This wing rib stands 59 mm outboard of the root of a drone's outer panel, where joiner tube and wing spar run side by side. It ties them to the skins.

Datum: x aft, z up from the belly; the rib stands fore and aft. Outer faces of the wing there, lower and upper:
- x 338: 3.5 and 26.8
- x 374: 0.6 and 32.2
- x 433: 0.4 and 31.1
- x 493: 1.3 and 23.7

Skins take 1 mm and glue 0.1 mm.
- A nose strip ends at x 327, and a rear strip begins at x 546.
- The tube, 14 mm, passes square at (383.1, 16.3).
- The spar, 4 mm thick and full height, crosses at x 405, swept back 8.7°. It is notched from above to half height.

The tube loads the rib with an estimated 290 N on landing. Servo leads run through behind the spar. The wing gets hot in the sun. Make 240 a year.

Tube, spar and skins all meet this rib edge-on, so it can be a flat sheet. I use 3 mm birch plywood, cut by laser.

The spar is notched from above, so the rib gets a matching slot from below, up to about half height, and drops over it. The slot is 4.7 mm wide: the 4 mm spar needs more because it crosses at 8.7°, and 0.2 mm is play.

The tube's hole is 14.2 mm. At 290 N it bears on the wood with 290 ÷ (14 × 3) = 7 N/mm². Between hole and slot 12 mm of wood is left.

One lightening slot of 32 mm lies ahead of the tube. One of 56 mm lies behind the spar, and the leads run through it. Both leave about 6 mm at top and bottom to carry the skins.

Front and rear ends are straight and butt against the two strips.

The part in CadQuery (millimetres):

```python
"""Joiner rib, drawn lying flat: x aft, y up from the belly (the brief's z), thickness along z."""

import math
import cadquery as cq

SPAN = 1615
FIN_T = 2
TIP_Y = SPAN / 2 - FIN_T
JOINT_Y = 325  # body and wings are formed apart to suit the router's table
SKIN = 1
BOND = 0.1  # glue line
KEEL = 22.5  # belly below the parting at x = 0
INCIDENCE = 1.25  # belly against the parting
LEADING = [(0, 25), (21, 39), (42, 63), (70, 94), (110, 135), (172, 200), (235, 255), (286, 285), (325, 299), (400, 318)]
TRAILING = [(0, 640), (60, 636), (115, 623), (190, 597), (260, 582), (325, 581), (400, 587)]
CREST = [(0, 70), (70, 64), (150, 46), (235, 29), (325, 21), (400, 19)]
CREST_X = [(0, 335), (150, 350), (325, 385), (400, 400)]
NOSE_RUN = [(0, 24), (10, 30), (21, 42), (42, 53), (90, 55), (150, 56), (235, 82), (325, 105), (400, 110)]
NOSE_RISE = [(0, 17.5), (21, 20), (50, 19), (150, 15), (325, 15), (400, 14)]
BELLY_END = [(0, 574), (115, 566), (200, 530), (275, 499), (325, 462), (400, 420)]
REFLEX = 0.7  # slope at the trailing edge, as a share of the mean slope behind the crest
HINGE_ROOT_X, HINGE_TIP_X = 548, 585
TIP_NOSE = (421, -9)
TIP_CREST = (530, 9)
TIP_HINGE_Z = 6
TIP_SLOPE = -0.1
TIP_NOSE_RUN, TIP_NOSE_R = 14, 4
RIB_POINTS = 26
WING_STRIP_W = 12
WING_FACE = SKIN + BOND  # ribs and spars lie this far under the outer face
RIB_T, SPAR_T = 3, 4
SPAR_X = 372
WING_RIBS = [JOINT_Y, 384, 440, 494, 580, 635, 690, 745]  # close enough to keep the skins flat in the sun
WING_SPAR_X = (396, 468)
TIP_RIB_T = 8
JOINER_D = 14
JOINER_AT = (SPAR_X + SPAR_T + BOND + JOINER_D / 2, 16.3)
SLOT_PLAY = 0.2
WEB = 6  # wood left round a lightening hole
REAR_STRIP = [(-6.2, -8.2), (-0.2, -7.9), (-0.2, -1.1), (-6.2, -0.4)]
HANDS = (-1, 1)  # left, right


def cache(function):
    known = {}

    def cached(*args):
        if args not in known:
            known[args] = function(*args)
        return known[args]

    return cached


def bisect(values, x):
    """How many of the rising values are not above x."""
    return sum(value <= x for value in values)


@cache
def bends_of(line):
    """Second derivatives of the fair curve through a line's points, level at the centre."""
    ys, vs = zip(*line)
    bend = [0.0] * len(ys)
    for _ in range(40):
        bend[0] = 3 * (vs[1] - vs[0]) / ys[1] ** 2 - bend[1] / 2
        for i in range(1, len(ys) - 1):
            a, b = ys[i] - ys[i - 1], ys[i + 1] - ys[i]
            bend[i] = (6 * ((vs[i + 1] - vs[i]) / b - (vs[i] - vs[i - 1]) / a) - a * bend[i - 1] - b * bend[i + 1]) / (2 * (a + b))
    return bend


def fair(line, y):
    y, bend = abs(y), bends_of(tuple(line))
    i = min(bisect([p[0] for p in line], y), len(line) - 1) - 1
    (y0, v0), (y1, v1) = line[i:i + 2]
    t = (y - y0) / (y1 - y0)
    return v0 + t * (v1 - v0) - t * (1 - t) * (y1 - y0) ** 2 / 6 * ((2 - t) * bend[i] + (1 + t) * bend[i + 1])


@cache
def body_row(y):
    return [fair(line, y) for line in (LEADING, TRAILING, CREST, CREST_X, NOSE_RUN, NOSE_RISE, BELLY_END)]


def nose_round(share):
    return math.sqrt(1 - (1 - min(max(share, 0), 1)) ** 3)


def belly(x):
    return x * math.tan(math.radians(INCIDENCE)) - KEEL / math.cos(math.radians(INCIDENCE))


def back_line(x, front, crest, end, slope):
    """The back of a section: a parabola up to the crest, and a reflexed cubic from there to its end."""
    if x < crest[0]:
        return crest[1] - (crest[1] - front[1]) * ((crest[0] - x) / (crest[0] - front[0])) ** 2
    run = end[0] - crest[0]
    t = (x - crest[0]) / run
    return crest[1] + (end[1] - crest[1]) * t * t * (3 - 2 * t) + slope * run * t * t * (t - 1)


def body_z(x, y, side):
    """The body's outer face in the mould's frame; side 1 is the back, -1 the belly."""
    lead, trail, crest, crest_x, run, rise, flat_end = body_row(y)
    nose = nose_round((x - lead) / run)
    if side > 0:
        return nose * back_line(x, (lead, rise), (crest_x, crest), (trail, SKIN), -REFLEX * (crest - SKIN) / (trail - crest_x))
    if x <= flat_end:
        return nose * belly(x)
    t = math.sqrt(0.25 + 2 * (x - flat_end) / (trail - flat_end)) - 0.5
    return belly(x) + t * t * (-SKIN - belly(trail))


def body_point(x, y, side, depth):
    """The point of section y that lies depth under the outer face at x."""
    step, lead = 0.0001, body_row(y)[0]
    if x <= lead + step:
        return lead + depth * math.hypot(1, (body_row(y + step)[0] - lead) / step), 0
    z = body_z(x, y, side)
    along, across = (body_z(x + step, y, side) - z) / step, (body_z(x, y + step, side) - z) / step
    shift = side * depth * math.hypot(1, along, across) / (1 + along * along)
    return x + shift * along, z - shift


def spaced(a, b, count, power=2):
    return [a + (b - a) * (i / count) ** power for i in range(count + 1)]


def tip_z(x, side):
    """The tip section: flat below, with the same depth and slope at the hinge as the root."""
    nose = nose_round((x - TIP_NOSE[0]) / TIP_NOSE_RUN)
    top, low = (body_z(HINGE_ROOT_X, JOINT_Y, s) for s in (1, -1))
    if side > 0:
        z = back_line(x, (TIP_NOSE[0], TIP_NOSE[1] + TIP_NOSE_R), TIP_CREST, (HINGE_TIP_X, TIP_HINGE_Z), TIP_SLOPE)
    else:
        start = TIP_NOSE[1] - TIP_NOSE_R
        z = start + (TIP_HINGE_Z - top + low - start) * ((x - TIP_NOSE[0]) / (HINGE_TIP_X - TIP_NOSE[0])) ** 1.2
    return TIP_NOSE[1] + nose * (z - TIP_NOSE[1])


def tip_point(x, side, depth):
    if x <= TIP_NOSE[0]:
        return x + depth, TIP_NOSE[1]
    z = tip_z(x, side)
    along = (tip_z(x + 0.0001, side) - z) / 0.0001
    shift = side * depth / math.hypot(1, along)
    return x + shift * along, z - shift


@cache
def wing_contour(y, side, depth=0, count=RIB_POINTS):
    """(x, z) along one face of the section at y, from the leading edge aft, in the mould's frame."""
    share = (abs(y) - JOINT_Y) / (TIP_Y - JOINT_Y)
    root = [body_point(x, JOINT_Y, side, depth) for x in spaced(body_row(JOINT_Y)[0], HINGE_ROOT_X, count)]
    tip = [tip_point(x, side, depth) for x in spaced(TIP_NOSE[0], HINGE_TIP_X, count)]
    return [(a + (c - a) * share, b + (d - b) * share) for (a, b), (c, d) in zip(root, tip)]


def to_aircraft(x, z):
    c, s = math.cos(math.radians(INCIDENCE)), math.sin(math.radians(INCIDENCE))
    return x * c + z * s, KEEL + z * c - x * s


def between(line, x):
    """The value at x on a line of points that rise in x."""
    i = min(max(bisect([p[0] for p in line], x), 1), len(line) - 1)
    (x0, z0), (x1, z1) = line[i - 1:i + 1]
    return z0 + (z1 - z0) * (x - x0) / (x1 - x0)


def level(x, y, side, depth=0):
    """Height in the aircraft's frame of the back (1) or belly (-1), depth under the outer face."""
    return between([to_aircraft(*p) for p in wing_contour(abs(y), side, depth, 160)], x)


HINGE_ROOT = to_aircraft(HINGE_ROOT_X, body_z(HINGE_ROOT_X, JOINT_Y, 1))
HINGE_TIP = to_aircraft(HINGE_TIP_X, TIP_HINGE_Z)
SPAR_SWEEP = math.atan2(WING_SPAR_X[1] - WING_SPAR_X[0], TIP_Y - TIP_RIB_T - JOINT_Y - RIB_T)


def hinge_x(y):
    """On the elevon's hinge line."""
    return HINGE_ROOT[0] + (HINGE_TIP[0] - HINGE_ROOT[0]) * (y - JOINT_Y) / (TIP_Y - JOINT_Y)


def wing_spar_x(y):
    return WING_SPAR_X[0] + (y - JOINT_Y - RIB_T) * math.tan(SPAR_SWEEP)


def behind_wing_strip(y):
    x, z = wing_contour(y, 1)[0]
    return to_aircraft(x + WING_STRIP_W, z + WING_STRIP_W / 2)[0] + BOND


def inside(places):
    """The lowest and highest point that a plate can have at all of these (x, y)."""
    return max(level(x, y, -1, WING_FACE) for x, y in places), min(level(x, y, 1, WING_FACE) for x, y in places)


def nose_of(y):
    return to_aircraft(*wing_contour(y, 1, WING_FACE, 160)[0])[0] + 1


def rib_outline(y, thick, end, start=0):
    xs = spaced(max(nose_of(y), nose_of(y + thick), start), end, 24)
    room = [inside([(x, y), (x, y + thick)]) for x in xs]
    low = [(x, z[0]) for x, z in zip(xs, room)]
    high = [(x, z[1]) for x, z in zip(xs, room)][::-1]
    return cq.Workplane("XY").spline(low).lineTo(*high[0]).spline(high[1:], includeCurrent=True).close()


def lightening(at, length, places, floor=0):
    """A slot at mid height that leaves a web above and below."""
    low, high = inside(places)
    low = max(low, floor)
    height = min(round(high - low - 2 * WEB), length - 2)
    return cq.Workplane("XY").center(at, round(low + high) / 2).slot2D(length, height).extrude(RIB_T)


def rear_strip_x(y):
    return hinge_x(y) + REAR_STRIP[0][0] - BOND


def lap_height(x, y):
    return round(sum(inside([(x, y)])) / 2)


y = WING_RIBS[1]
windows = [(352, 32), (446, 56)]

x = wing_spar_x(y + RIB_T / 2)
half = (SPAR_T / math.cos(SPAR_SWEEP) + RIB_T * math.tan(SPAR_SWEEP) + SLOT_PLAY) / 2

rib = rib_outline(y, RIB_T, rear_strip_x(y), behind_wing_strip(y + RIB_T)).extrude(RIB_T)
for at, length in windows:
    rib = rib.cut(lightening(at, length, [(at + way * length * 0.35, y) for way in HANDS]))

spar_slot = cq.Workplane("XY").box(2 * half, lap_height(x, y) + 5, RIB_T, centered=False).translate((x - half, -5, 0))
joiner_hole = cq.Workplane("XY").center(*JOINER_AT).circle((JOINER_D + SLOT_PLAY) / 2).extrude(RIB_T)

result = rib.cut(spar_slot).cut(joiner_hole)
```
